In the middle joint of a robot finger a small torsion spring surrounds the hinge pin. Something has to keep its coil centred, or it will lean over and scrape on the steel.
- Pin: 2.97 mm in diameter, turning relative to the coil.
- Coil: nine turns of 0.5 mm wire, 4.5 mm inside with the joint open. Folding the joint by 93° winds it tighter, to about 4.35 mm.
- Space along the pin: 5.4 mm between two metal cheeks; the coil takes 5.2 mm of it. The cheeks are bored 4.5 mm for the pin's bushes, whose ends lie 0.5 mm back from the cheeks' inner faces.
- The spring's moment is small, 17 N mm at most, and friction must not eat it up.
- No upkeep for the life of the finger; dry, some dust.
- Yearly need: 4,000, four in each hand.

The gap between pin and coil is the whole problem. Folded, the coil closes to about 4.35 mm, so a sleeve 4.1 mm outside keeps 0.25 mm free and the spring can't lock onto it. A 3.1 mm bore leaves 0.13 mm over the pin and a wall of 0.5 mm.

Acetal slides on steel without grease, which matters with only 17 N mm to spend. At 5 mm long it supports nearly the full coil and goes in between the cheeks with 0.4 mm to spare. Once on the pin it can slip into their 4.5 mm bores as far as the bushes, which stand 6.4 mm apart: it has 1.4 mm of end play, so it is never clamped. At worst this bares 0.9 mm at one end of the coil, under two turns; the other seven still lie on the sleeve.

It is a plain tube, turned and parted off from rod. The pin and the ends of the bushes already hold it in place, so it needs no flange or other feature.

The part in CadQuery (millimetres):

```python
"""Arbor."""

import cadquery as cq

ARBOR_D, ARBOR_BORE, ARBOR_L = 4.1, 3.1, 5  # sleeve inside the spring

result = cq.Workplane("XY").circle(ARBOR_D / 2).circle(ARBOR_BORE / 2).extrude(ARBOR_L)
```
